Two guard locks for the upper doors have to hang under the middle rail of the cell's roof; we need the piece between them, 30 a year. Take as datum the point under the rail, on its centre line, in the plane where the locks meet the doors' strikes. The rail is 30 mm wide, runs straight back, and has an 8 mm slot underneath for M6 slot nuts. Each lock is 22 deep, 70 wide and 20 high, with its face in the datum plane and its middle 70 to the left or right. Its two M4 x 20 screws go up through it, 15 behind the plane and 54 apart, and 12 mm of each screw stays in the lock. The strikes are 17 high, with their middle 19 below the rail. A locked door can pull its lock forward with 400 N, one door at a time. Dry indoor air.

A flat bar across the rail does this, so I cut it by laser from 10 mm 6061-T6, then drill, tap and anodise it. The thickness does two jobs. The M4 screws have 8 mm left for thread, twice their diameter, and the locks' middles come 20 below the rail, within 1 mm of the strikes'.

The outermost lock screws are 97 from the centre line, so 216 mm of width leaves 11 beyond them. The front edge lies in the strike plane, flush with the locks.

The pull of one door is off centre: 400 N x 70 mm = 28 N m, which tries to turn the plate about the rail. Two M6 screws in the one slot resist it. I put them 14 and 46 behind the front edge, the first between the locks and the second behind them. At 32 apart each takes about 875 N sideways. That spacing makes the plate 60 deep.

The part in CadQuery (millimetres):

```python
"""Lock plate. Its front edge is x = 0 and its underside z = 0; x runs back. The brief's datum, under the rail, is at z = 10."""

import cadquery as cq

CELL = 30
CORNER_R = 2
DEPTH = 1000
INNER_X = DEPTH / 2 - CELL
SWITCH_Y = 70
SWITCH_SIZE = (22, 70, 20)
SWITCH_HOLES = 27
STRIKE_T = 4
LOCK_PLATE, LOCK_PLATE_SCREWS = (60, 216, 10), (14, 46)  # under the roof: it carries the upper doors' second locks
SWITCH_X = -INNER_X + STRIKE_T + SWITCH_SIZE[0] / 2 + 4
SIDES = (-1, 1)
CLEARANCE = {3: 3.4, 4: 4.5, 5: 5.5, 6: 6.6, 8: 9}

SWITCH_SCREWS = [(SWITCH_X, s * SWITCH_Y + k * SWITCH_HOLES) for s in SIDES for k in SIDES]
LOCK_PLATE_X = -INNER_X + STRIKE_T

plate = (
    cq.Workplane("XY")
    .box(*LOCK_PLATE, centered=(False, True, False))
    .edges("|Z")
    .fillet(CORNER_R)
    .faces(">Z")
    .workplane(origin=(0, 0, 0))
    .pushPoints([(x, 0) for x in LOCK_PLATE_SCREWS])
    .hole(CLEARANCE[6])
    .pushPoints([(x - LOCK_PLATE_X, y) for x, y in SWITCH_SCREWS])
    .hole(4)
)

result = plate
```
